- Holds a small push solenoid upright over a brake pin in a robot joint, and lets its height be set at assembly.
- Datum: the faced seat on the housing, z = 0; x = 0 on the solenoid's back face, the solenoid toward +x.
- Solenoid: 11 × 12 × 20 mm, 15 g; its foot stands at z = 7.3 and must be adjustable by at least 0.5 mm up and down. Two M2 threads in its back, 5 and 15 mm above the foot.
- Housing: two M3 threads at x = -7.5, y = ±3.6. The seat ends on a radius of 39.2 about the joint axis, which lies at x = 27.5.
- Circuit boards beside it leave a slot 15.5 mm wide.
- Force: a few newtons along z, plus the arm's shaking.
- Make 6,000 a year.

Two flat faces at a right angle and a load of a few newtons call for an angle of sheet steel: DC01, 1.5 mm thick, laser-cut, bent once and zinc plated.

The upright face is 26.3 mm high, 4 mm above the upper screw. Its two holes are slots, 2.4 mm wide with 1.4 mm between centres, so the solenoid slides 0.7 mm up or down before its M2 screws are tightened. That takes up the scatter of solenoid, pin and seat without shims.

The foot points away from the solenoid, so a straight driver reaches its two M3 screws. It is 11 mm long and 14 mm wide. At that size its corners just stay on the faced seat, and the width leaves 0.75 mm a side in the boards' slot. The bend has an inner radius of 1 mm and ends more than 2 mm before the screw heads.

CAD program (build123d, mm):

```python
"""Solenoid bracket."""

from collections import namedtuple
from build123d import *

BUSH_FLANGE = 0.8
SOLENOID_LIFT = 6.5
SOLENOID_SCREWS = (5, 15)
SOLENOID_SETTING = 0.7
STAND_THICK, STAND_BEND, STAND_WIDE, STAND_FOOT, STAND_SCREW = 1.5, 1, 14, 11, (7.5, 3.6)
CLEAR = {2: 2.4, 3: 3.4, 4: 4.5}
Holes = namedtuple("Holes", "places d depth tap pitch thread ream sink spot", defaults=(0, 0, 0, False, 0, None))


def outline(*corners):
    """A face through corners (x, y). A third number rounds that corner, or chamfers it if it is negative."""
    with BuildSketch() as sketch:
        Polygon(*[corner[:2] for corner in corners], align=None)
        for x, y, *edge in corners:
            if edge:
                corner = sketch.vertices().sort_by_distance((x, y))[0]
                fillet(corner, edge[0]) if edge[0] > 0 else chamfer(corner, -edge[0])
    return sketch.face()


def section(*corners):
    """A face in the xz plane through corners (x, z): the bracket's is extruded along y, a hole cutter's is revolved about z."""
    return Plane.XZ * outline(*corners)


def drill(kinds):
    """Cuts holes into the part that is being built."""
    for holes in kinds:
        steps = [(holes.d / 2, -holes.depth)]
        if holes.tap:
            steps = [(holes.tap / 2, -holes.thread)] + steps * (holes.depth > holes.thread)
        if holes.spot:
            steps = [(holes.spot[0] / 2, -holes.spot[1])] + steps
        corners = [(0, 1), (steps[0][0], 1)]
        if holes.sink:
            corners = [(0, 0.5), (holes.sink / 2 + 0.5, 0.5), (steps[0][0], steps[0][0] - holes.sink / 2)]
        for (r, z), (next_r, _) in zip(steps, steps[1:] + [(0, 0)]):
            corners += [(r, z), (next_r, z)]
        cutter = Solid.revolve(section(*corners), 360, Axis.Z).rotate(Axis.Z, 25)
        add([mouth * cutter for mouth in holes.places], mode=Mode.SUBTRACT)


def stand_screws():
    return [(-STAND_SCREW[0], side * STAND_SCREW[1]) for side in (1, -1)]


def solenoid_screw_places(x, z):
    return [Plane((x, 0, z + high), (0, 1, 0), (-1, 0, 0)).location for high in SOLENOID_SCREWS]


def setting_slot():
    with BuildSketch() as sketch:
        SlotCenterToCenter(2 * SOLENOID_SETTING, CLEAR[2])
    return sketch.face()


def stand_heights():
    """Of the solenoid's foot and of the bracket's top, over the housing's seat."""
    foot = BUSH_FLANGE + SOLENOID_LIFT
    return foot, foot + SOLENOID_SCREWS[1] + 4


foot, top = stand_heights()
with BuildPart() as part:
    extrude(section((-STAND_FOOT, 0), (0, 0, STAND_BEND + STAND_THICK), (0, top), (-STAND_THICK, top), (-STAND_THICK, STAND_THICK, STAND_BEND), (-STAND_FOOT, STAND_THICK)), STAND_WIDE / 2, both=True)
    for place in solenoid_screw_places(0, foot):
        extrude(place * Rot(0, 0, 90) * setting_slot(), STAND_THICK, mode=Mode.SUBTRACT)
    drill([Holes([Pos(x, y, STAND_THICK) for x, y in stand_screws()], CLEAR[3], STAND_THICK)])

result = part.part
```
